Fixed foot of a floor-mounted welding robot. Datum: waist axis at the floor; x forward, y left, z up; mm.

- Floor: four M16 anchors, 300 square, and four Ø8 dowels at (162, ±122), (−186, ±140); room 500 × 400.
- Waist reducer's Ø168 carrier sits at z 166: ten M10 from below on Ø140, one at 97°.
- Above it turn a Ø250 case (down to z 213), its Ø200 nose (z 174), a Ø344 skirt (z 218) and a lug (z 209, radius 200).
- Ø56 cable tube pressed in on the axis; O-ring 65 × 2.
- Stop pin Ø25 × 36 pressed in at (−194, 4, 165): 19 kN sideways at z 220; it bends 25°.
- Connector plate 200 × 170 at x −236, centre z 100: eight M5 round its rim, at ±92/0, ±77/0.
- Bottom plate: M4 at (156, ±90), (±90, ±156), (−180, ±118), (−229.5, ±45).
- Zero pin Ø6: radius 190, 205°.
- Earth screw M5: (−46, −14).
- Tilt 2,000 N m, twist 1,200 N m.
- Dust; 300 yearly.

Stiffness under the 2,000 N m tilt decides this part, and its hollow must also hold the cables. Ductile iron, sand cast on one core, gives both in one piece; at 300 a year a pattern pays.

The carrier stands on a pad 16 mm thick. From there a 45° cone, 9 mm thick with twelve ribs, leads the load down to the drum, where a flat deck would bend. The drum has 1° of draft and 7 mm walls up to the gutter at the cone's foot; above it they are 12 mm, thinning to 8 mm at the rim. The feet are 24 mm thick; with the arm over a corner, one anchor takes 2,000/(0.3 × √2) = 4.7 kN.

The stop pin's socket is tied to the drum. Above it a well, 62 mm long across the robot, leaves the pin free to bend.

The underside is recessed 8 mm, so that the bottom plate and its screws clear the floor. The carrier's seat is sunk 3 mm, which centres it. Six M8 threads in the gutter hold the casting for machining and are plugged later.

The model, in CadQuery:

```python
"""Base."""

import math
import cadquery as cq

FRONT = (1, 0, 0)
REAR = (-1, 0, 0)
LEFT = (0, 1, 0)
UP = (0, 0, 1)
DOWN = (0, 0, -1)


def at(x, y, z, way):
    """A place on a face that looks toward `way`."""
    return cq.Location(cq.Plane((x, y, z), LEFT if way[0] else FRONT, way))


def polar(radius, degrees):
    return radius * math.cos(math.radians(degrees)), radius * math.sin(math.radians(degrees))


def ring(place, circle, count, start=0):
    return [place * cq.Location((*polar(circle / 2, start + 360 * k / count), 0)) for k in range(count)]


PITCH = {4: 0.7, 5: 0.8, 8: 1.25}
STOCK = 3  # on the machined faces of castings
LEAD = 0.5  # lead-in chamfer
DRILL_POINT = 140
REAM_STOCK = 0.15
ZERO_PIN = 6


def turned(*corners):
    """A round piece about Z, from the corners (diameter, z) of half its section."""
    return cq.Workplane("XZ").polyline([(d / 2, z) for d, z in corners]).close().revolve(360, (0, 0, 0), (0, 1, 0))


def point_of(d):
    return d / 2 / math.tan(math.radians(DRILL_POINT / 2))


def tap_drill(m):
    return round(m - PITCH[m] + 0.01, 1)


def drilled(d, depth, countersink):
    """countersink: its diameter, at 90 degrees"""
    return turned((0, 0), (countersink, 0), (d, (d - countersink) / 2), (d, -depth), (0, -depth - point_of(d)))


def stepped(d, depth, core, deep):
    return turned((0, 0), (d, 0), (d, -depth), (core, -depth), (core, -deep), (0, -deep - point_of(core)))


def tapped(m, depth):
    return stepped(m, depth, tap_drill(m), depth + 2 * PITCH[m])


def reamed(d, depth):
    return stepped(d, depth, round(d - REAM_STOCK + 0.01, 1) if d < 13 else d - 0.5, depth + 1)


def machine(part, tool, places):
    """Cuts the same feature from the part at each of the places."""
    return part.cut(cq.Workplane().newObject([tool.val().moved(p) for p in places]))


OUT_D, OUT_Z, OUT_CIRCLE, OUT_COUNT = 168, 70, 140, 10  # output flange of the J1 gear
OUT_CLEAR = 11
FACE_RING_DEEP = 1.5
FACE_RING_WIDE = 2.6
PLUG_M = 8
FOOT_HALF, FOOT_REAR, FOOT_HIGH, FOOT_CORNER = 175, 208, 24, 20
ANCHOR_SQUARE, ANCHOR_HOLE, FLOOR_DOWEL = 300, 18, 8  # four M16 anchors, and dowels
DRUM_D, DRUM_HIGH, IRON_WALL, BASE_DRAFT = 348, 216, 7, 1
BOX_REAR, BOX_HALF, BOX_HIGH, BOX_CORNER = 236, 115, 195, 20
J1_SEAT, DECK_THICK = 236, 16
DECK_Z = J1_SEAT - OUT_Z
PAD_D, GUTTER_Z, CONE_WALL, DECK_RIBS, DECK_RIB = 250 + 16 - 82, 117, 9, 12, 6
RELIEF_LONG, RELIEF_DEEP = 220, 8  # between the feet; the bottom plate lies in it
BOTTOM_SQUARE, BOTTOM_CORNER, BOTTOM_TAIL = 343, 120, 125
PANEL_Z, PANEL_WIDE, PANEL_HIGH = 100, 200, 170
PANEL_WINDOW = PANEL_WIDE - 30, PANEL_HIGH - 32, 10
TUBE_SEAT = 56
STOP_CORE = 25
J1_PIN_SUNK = 36
J1_WELL = (62, 32)
CARRIER_RING = 64  # O-ring under the J1 carrier
J1_MOTOR_ANGLE = 82
PANEL_FACE = at(-BOX_REAR, 0, PANEL_Z, REAR)
J1_LUG_Y = (-16, 8)
J1_STOP = (-194, -sum(J1_LUG_Y) / 2, 165)  # half a turn from the lug's middle, so that both ends of the travel are alike
J1_ZERO_R = 190
J1_ZERO_ANGLE = 205
J1_ZERO_BOSS = BOX_HIGH + 8

PAD_D = OUT_D + 16


def base_shell(inside=False):
    """The drum and the connector box as one drafted body, or the room in them."""
    wall = IRON_WALL * inside
    r, half, corner, hollow = DRUM_D / 2 - wall, BOX_HALF - wall, BOX_CORNER - wall, 30 + wall
    rear = -BOX_REAR + (wall + 6 if inside else -STOCK - 2)
    # the hollow between drum and box touches the box at x and the drum at (tx, ty)
    x = -math.sqrt((r + hollow) ** 2 - (half + hollow) ** 2)
    tx, ty = x * r / (r + hollow), (half + hollow) * r / (r + hollow)
    return (
        cq.Workplane("XY", origin=(0, 0, -STOCK))
        .moveTo(rear, half - corner)
        .lineTo(rear, corner - half)
        .tangentArcPoint((rear + corner, -half), relative=False)
        .lineTo(x, -half)
        .tangentArcPoint((tx, -ty), relative=False)
        .threePointArc((r, 0), (tx, ty))
        .tangentArcPoint((x, half), relative=False)
        .lineTo(rear + corner, half)
        .tangentArcPoint((rear, half - corner), relative=False)
        .close()
        .extrude(BOX_HIGH + STOCK - 2 * wall, taper=BASE_DRAFT)
        .faces(">Z").edges().fillet(5)
    )


def base_outside():
    foot = (
        cq.Workplane("XY", origin=((FOOT_HALF - FOOT_REAR) / 2, 0, -STOCK))
        .placeSketch(cq.Sketch().rect(FOOT_HALF + FOOT_REAR, 2 * FOOT_HALF).vertices().fillet(FOOT_CORNER))
        .extrude(FOOT_HIGH + STOCK, taper=1.5)
        .faces(">Z").edges().fillet(3)
    )
    top_d = DRUM_D - 2 * (DRUM_HIGH + STOCK) * math.tan(math.radians(BASE_DRAFT))
    band = turned((0, 170), (top_d + 0.6, 170), (top_d - 1, DRUM_HIGH), (0, DRUM_HIGH))  # the band under the turret
    well, top = DRUM_D - 24, DECK_Z + STOCK
    gutter = turned((0, top), (PAD_D, top), (PAD_D + 2 * (top - GUTTER_Z), GUTTER_Z), (well - 8, GUTTER_Z),
                    (well - 3.92, GUTTER_Z + 2), (well, DRUM_HIGH + 1), (0, DRUM_HIGH + 1))
    outside = base_shell().union(foot).union(band).cut(gutter)

    foot_z = GUTTER_Z - 1
    wide = DECK_RIB / 2 + (DECK_Z - foot_z) * math.tan(math.radians(1.5))
    rib = (
        cq.Workplane("YZ", origin=(PAD_D / 2 - 1, 0, 0))
        .polyline([(-DECK_RIB / 2, DECK_Z), (DECK_RIB / 2, DECK_Z), (wide, foot_z), (-wide, foot_z)])
        .close()
        .extrude((well - PAD_D) / 2 + 2)
        .val()
    )
    ribs = [rib.moved(cq.Location((0, 0, 0), (0, 0, 1), (180 + 360 * k) / DECK_RIBS)) for k in range(DECK_RIBS)]
    outside = outside.union(cq.Workplane().newObject(ribs))

    # the stop pin's well
    high = BOX_HIGH - J1_STOP[2] + 1
    draft = 2 * high * math.tan(math.radians(3))
    stop_well = (
        cq.Workplane("XY", origin=J1_STOP)
        .slot2D(*J1_WELL, 90)
        .workplane(offset=high)
        .slot2D(J1_WELL[0] + draft, J1_WELL[1] + draft, 90)
        .loft(ruled=True)
    )
    zero_boss = turned((0, -14), (22, -14), (20, 0), (0, 0)).translate((*polar(J1_ZERO_R, J1_ZERO_ANGLE), J1_ZERO_BOSS))
    return outside.cut(stop_well).union(zero_boss)


def base_room():
    window = (  # connector window
        cq.Workplane("XY", origin=(-BOX_REAR - STOCK - 3 + 15, 0, PANEL_Z))
        .box(30, PANEL_WINDOW[0], PANEL_WINDOW[1])
        .edges("|X").fillet(PANEL_WINDOW[2])
    )
    deck, gutter = DECK_Z - DECK_THICK - STOCK, GUTTER_Z - CONE_WALL
    apex = DECK_Z + STOCK + PAD_D / 2 - CONE_WALL * math.sqrt(2)
    floor = turned((0, deck), (2 * (apex - deck), deck), (2 * (apex - gutter), gutter), (DRUM_D - 14, gutter),
                   (DRUM_D - 8, gutter + 4), (DRUM_D - 8, DRUM_HIGH), (0, DRUM_HIGH))
    high = BOX_HIGH - gutter
    corners = (  # fills the corners between drum and box
        cq.Workplane("XY", origin=(0, 0, gutter + 5))
        .pushPoints([(-132, -BOX_HALF), (-132, BOX_HALF)])
        .circle(20)
        .extrude(high)
    )
    # the stop pin's socket, tied to the drum
    c = (21 - 14) / 28
    s = math.sqrt(1 - c * c)
    socket = (
        cq.Workplane("XY", origin=(J1_STOP[0], J1_STOP[1], J1_STOP[2] - J1_PIN_SUNK - 2))
        .moveTo(21 * c, -21 * s)
        .lineTo(28 + 14 * c, -14 * s)
        .threePointArc((28 + 14, 0), (28 + 14 * c, 14 * s))
        .lineTo(21 * c, 21 * s)
        .threePointArc((-21, 0), (21 * c, -21 * s))
        .close()
        .extrude(high)
    )
    well_walls = (  # the walls of its well
        cq.Workplane("XY", origin=(J1_STOP[0], J1_STOP[1], J1_STOP[2] - IRON_WALL - 1))
        .slot2D(J1_WELL[0] + 2 * IRON_WALL, J1_WELL[1] + 2 * IRON_WALL, 90)
        .extrude(high)
    )
    block_z = PANEL_Z + PANEL_WINDOW[1] / 2 + 2
    block = (
        cq.Workplane("XY", origin=(-BOX_REAR, -26, block_z))
        .box(BOX_REAR - DRUM_D / 2 + 12, 52, BOX_HIGH - block_z, centered=False)
    )
    return base_shell(inside=True).union(window).cut(floor).cut(corners).cut(socket).cut(well_walls).cut(block)


def recess(length, width, radius, x=0, y=0):
    """A recess with rounded corners, milled from the floor face."""
    return (
        cq.Workplane("XY", origin=(x, y, -1))
        .box(length, width, RELIEF_DEEP + 1, centered=(True, True, False))
        .edges("|Z").fillet(radius)
    )


base = base_outside().cut(base_room())

# floor face
base = base.cut(cq.Workplane("XY", origin=(-31, 0, -STOCK - 1)).box(430, 364, STOCK + 1, centered=(True, True, False)))

# connector plate face
base = base.cut(cq.Workplane("XY", origin=(-BOX_REAR - (STOCK + 3) / 2, 0, PANEL_Z)).box(STOCK + 3, 2 * BOX_HALF + 10, 220))

# relief between the feet
for y in (-1, 1):
    base = base.cut(recess(RELIEF_LONG, 40, 10, 0, y * (FOOT_HALF - 4)))

# bottom plate recess
base = base.cut(recess(BOTTOM_SQUARE + 1, BOTTOM_SQUARE + 1, BOTTOM_CORNER))
base = base.cut(recess(150, 2 * BOTTOM_TAIL + 1, 10, -BOX_REAR + 60))

# chamfer on a foot's corner
FOOT_CORNERS = [(RELIEF_LONG / 2, FOOT_HALF, 135), (-RELIEF_LONG / 2, FOOT_HALF, 45), (-FOOT_REAR, BOTTOM_TAIL + 0.5, 225)]
base = machine(base, recess(16, 16, 5, 8 - LEAD),
               [cq.Location((x, hand * y, 0), (0, 0, 1), hand * outward) for x, y, outward in FOOT_CORNERS for hand in (-1, 1)])

# anchor holes
base = machine(base, drilled(ANCHOR_HOLE, FOOT_HIGH + STOCK + 1, ANCHOR_HOLE + 2 * LEAD),
               [at(x * ANCHOR_SQUARE / 2, y * ANCHOR_SQUARE / 2, FOOT_HIGH, UP) for x in (-1, 1) for y in (-1, 1)])

# dowel holes
base = machine(base, drilled(FLOOR_DOWEL, FOOT_HIGH + STOCK + 1, FLOOR_DOWEL + 2 * LEAD),
               [at(x, hand * y, FOOT_HIGH, UP) for x, y in ((162, 122), (-186, 140)) for hand in (-1, 1)])

# clamping holes
base = machine(base, tapped(PLUG_M, CONE_WALL + 3), ring(at(0, 0, GUTTER_Z, UP), 302, 6, 30))

# bottom plate screws
base = machine(base, tapped(4, 10),
               [at(x, hand * y, RELIEF_DEEP, DOWN)
                for x, y in [*(polar(180, a) for a in (30, 60, 120)), (-180, 118), (-229.5, 45)] for hand in (-1, 1)])

# face for the carrier screws
under = DECK_Z - DECK_THICK
base = base.cut(cq.Workplane("XY", origin=(0, 0, under)).circle((OUT_CIRCLE + 24) / 2).extrude(-STOCK - 1))

# J1 carrier seat, O-ring recess and guard tube bore
ring_d, ring_z = CARRIER_RING + 2 * FACE_RING_WIDE, DECK_Z - FACE_RING_DEEP
base = base.cut(turned(
    (0, under - 1), (TUBE_SEAT, under - 1), (TUBE_SEAT, ring_z - LEAD), (TUBE_SEAT + 2 * LEAD, ring_z),
    (ring_d, ring_z), (ring_d, DECK_Z - LEAD), (ring_d + 2 * LEAD, DECK_Z),
    (OUT_D, DECK_Z), (OUT_D, DECK_Z + 3 - LEAD), (OUT_D + 2 * LEAD, DECK_Z + 3), (0, DECK_Z + 3),
))

# J1 carrier screws
base = machine(base, drilled(OUT_CLEAR, DECK_THICK + 1, OUT_CLEAR + 0) if False else
               turned((0, 0), (OUT_CLEAR, 0), (OUT_CLEAR, -DECK_THICK - 1), (0, -DECK_THICK - 1 - point_of(OUT_CLEAR))),
               ring(at(0, 0, DECK_Z, UP), OUT_CIRCLE, OUT_COUNT, J1_MOTOR_ANGLE + 15))

# zero pin hole
base = machine(base, reamed(ZERO_PIN, 12), [at(*polar(J1_ZERO_R, J1_ZERO_ANGLE), J1_ZERO_BOSS, UP)])

# base earth screw
base = machine(base, tapped(5, 10), [at(-46, -14, under, DOWN)])

# connector plate screws
base = machine(base, tapped(5, 10),
               [PANEL_FACE * cq.Location((u * (PANEL_WIDE / 2 - 8), v * (PANEL_HIGH / 2 - 8), 0))
                for u in (-1, 0, 1) for v in (-1, 0, 1) if u or v])

# stop pin hole
base = machine(base, reamed(STOP_CORE, J1_PIN_SUNK + 3), [at(*J1_STOP, UP)])

result = base
```
